Inlet water at 12 bar must act on one side of a relief valve's diaphragm, and this part encloses it. From the body's joint face and the valve's axis, two M8 bolts lie 116 mm apart on a level line. The diaphragm is 1.2 mm thick, with a rim bead 2.4 mm wide and 2.9 mm high on an 82.8 mm circle; inside a 76 mm circle it must be free. A 24 mm piston slides on the axis, its seal running between 8.3 and 16.3 mm from the face and its end reaching 20 mm. Its 62 mm flange needs a stop at 6 mm. Behind the piston there must be air, through a vented M27 × 1 plug with a 7.5 mm shank. Water arrives 51 mm above the axis by a 6 mm bush that projects 4.5 mm, ringed by an O-ring in the body. Annual need, 5,000; water to 75 °C.

Pressure acts on the ring between the bead and the piston: 4,930 mm² × 1.2 MPa = 5.9 kN, carried by only two bolts. Stiffness decides the shape, because the port's O-ring lies well off the line between them. The flange is 15 mm thick, with a solid hub 66 mm across rising to 28 mm.

I sand cast it in phosphor bronze. One core forms the room behind the diaphragm and a 9 × 5 mm channel that joins it to the port, which saves cross-drilling and a plug. A lobe on the flange covers the channel. A 6.2 mm hole takes the bush, so the cover fits one way up only.

The bead's groove is 2.4 mm deep, which squeezes the bead 17%. The 24 mm piston bore has a chamfered mouth at the 6 mm stop face and opens into the plug's thread. The hub's root is the most stressed place and needs watching in the shell test.

The model, in FreeCAD:

```python
"""Relief cover, drawn lying on its joint face, z = 0. The valve's axis is z; +y is up once it is fitted."""

import FreeCAD as App
import Part
from FreeCAD import Vector
from math import acos, atan2, cos, hypot, pi, radians, sin, tan

BOLT_CLEAR = 9
DRAFT = 1.2
STOCK = 1.5
EAR_R = 10
FLANGE_R = 50
RELIEF_BOLTS = 116
GROOVE_W = 3.175
SENSE_R = 51
BUSH_D = 6
THROAT = 76
LID_T = 15
HUB_R = 33
HUB_Z = 28
LID_STOP = 6
PLUG_D = 27
PLUG_PITCH = 1
PLUG_DEEP = 8.5
CHANNEL_W, CHANNEL_Z, LID_ROOM = 9, (5.5, 10.5), 7.5  # cored from the sensing port to the room behind the diaphragm
PISTON_D = 24
WEB = 1.2
BEAD_R = (16, 41.4)
BEAD_DEEP = 2.4


def outline(points):
    """A polygon; a third number rounds that corner."""
    corners = [Vector(p[0], 0, p[1]) for p in points]
    edges = []
    ends = []
    for i, (_, _, *radius) in enumerate(points):
        corner = corners[i]
        start = end = corner
        if radius:
            r = radius[0]
            back = (corners[i - 1] - corner).normalize()
            ahead = (corners[(i + 1) % len(corners)] - corner).normalize()
            half = back.getAngle(ahead) / 2
            start = corner + back * (r / tan(half))
            end = corner + ahead * (r / tan(half))
            middle = corner + (back + ahead).normalize() * (r / sin(half) - r)
            edges.append(Part.Arc(start, middle, end).toShape())
        ends.append((start, end))
    for (_, start), (end, _) in zip(ends, ends[1:] + ends[:1]):
        edges.append(Part.LineSegment(start, end).toShape())
    return Part.Face(Part.Wire(Part.sortEdges(edges)[0]))


def spin(profile, origin=(0, 0, 0)):
    """Revolves a profile of (radius, height) about the vertical through the origin."""
    solid = outline(profile).revolve(Vector(0, 0, 0), Vector(0, 0, 1), 360)
    return solid.translated(Vector(*origin))


def to_axis(profile):
    """Closes a profile along the axis."""
    return [(0, profile[0][1]), *profile, (0, profile[-1][1])]


def band(inner, outer, start, end):
    return [(inner, start), (outer, start), (outer, end), (inner, end)]


def bead_groove(radius, start, end):
    return band(radius - GROOVE_W / 2, radius + GROOVE_W / 2, start, end)


def drilled(d, depth, point=0.18):
    """A drilled hole with its point, from z = 0 up."""
    return [(0, 0), (d / 2, 0), (d / 2, depth), (0, depth + point * d)]


def hull(z, *circles):
    """A flange's outline: the belt round circles (x, y, r), listed anticlockwise."""

    def on_circle(circle, angle):
        x, y, r = circle
        return Vector(x + r * cos(angle), y + r * sin(angle), z)

    runs = []
    for start, end in zip(circles, circles[1:] + circles[:1]):
        (x, y, r), (u, v, s) = start, end
        a = atan2(v - y, u - x) - acos((r - s) / hypot(u - x, v - y))
        runs.append((start, end, a))
    edges = []
    for (start, end, a), (_, _, b) in zip(runs, runs[1:] + runs[:1]):
        turn = (b - a) % (2 * pi)
        edges.append(Part.LineSegment(on_circle(start, a), on_circle(end, a)).toShape())
        edges.append(Part.Arc(on_circle(end, a), on_circle(end, a + turn / 2), on_circle(end, b)).toShape())
    return Part.Wire(edges)


def relief_plan(z, inset=0):
    ear = EAR_R - inset
    middle = (0, 0, FLANGE_R - inset)
    return hull(z, (RELIEF_BOLTS / 2, 0, ear), middle, (0, SENSE_R - 2, 9.5 - inset), middle, (-RELIEF_BOLTS / 2, 0, ear), middle)


PLUG_CORE = PLUG_D - 1.1 * PLUG_PITCH
LID_THREAD = [(PLUG_D / 2, HUB_Z), (PLUG_D / 2, HUB_Z - PLUG_DEEP), (PLUG_CORE / 2, HUB_Z - PLUG_DEEP), (PLUG_CORE / 2, HUB_Z - PLUG_DEEP - 2)]
LID_BORE = [(PISTON_D / 2 + 0.6, LID_STOP), (PISTON_D / 2, LID_STOP + 1.5), (PISTON_D / 2, HUB_Z)]
LID_RIM = [(BEAD_R[1], 0), (BEAD_R[1], WEB), (THROAT / 2, WEB), (THROAT / 2, LID_STOP)]


def relief_cover_core():
    """The room behind the diaphragm, and a tongue that forms the sensing channel. The hub is solid, to keep the cover on its seals between the two bolts"""
    low, high = CHANNEL_Z
    length = SENSE_R - THROAT / 2 + 12
    room = spin(to_axis([(THROAT / 2 - 2.5, -20), (THROAT / 2 - 1.3, -STOCK), (THROAT / 2 - 1.7, LID_ROOM, 2), (18.2, LID_ROOM, 2), (17.5, LID_STOP - STOCK)]))
    tongue = Part.makeBox(CHANNEL_W, length, high - low, Vector(-CHANNEL_W / 2, SENSE_R + 2.5 - length, low))
    upright = [e for e in tongue.Edges if abs(e.tangentAt(e.FirstParameter).z) > 0.9]
    tongue = tongue.makeFillet(4, upright)
    return room.fuse(tongue)


def relief_cover_casting():
    inset = (LID_T + STOCK) * tan(radians(DRAFT))
    flange = Part.makeLoft([relief_plan(-STOCK), relief_plan(LID_T, inset)], True, True)
    top = [e for e in flange.Edges if e.CenterOfMass.z > LID_T - 0.1]
    flange = flange.makeFillet(1.5, top)
    hub = spin(to_axis([(HUB_R + 4, LID_T - 1), (HUB_R + 4, LID_T), (HUB_R + 0.3, LID_T, 2), (HUB_R - 0.2, HUB_Z + STOCK)]))
    return flange.fuse(hub).removeSplitter()


cover = relief_cover_casting().cut(relief_cover_core())
cover = cover.common(Part.makeBox(200, 200, HUB_Z, Vector(-100, -100, 0)))
for profile in (to_axis(LID_RIM), bead_groove(BEAD_R[1], 0, BEAD_DEEP), to_axis(LID_BORE), to_axis(LID_THREAD)):
    cover = cover.cut(spin(profile))
for x in (-RELIEF_BOLTS / 2, RELIEF_BOLTS / 2):
    cover = cover.cut(Part.makeCylinder(BOLT_CLEAR / 2, HUB_Z, Vector(x, 0, 0)))
cover = cover.cut(spin(drilled(BUSH_D + 0.2, CHANNEL_Z[0] + 2), (0, SENSE_R, 0)))

result = cover.removeSplitter()
Part.show(result)
```
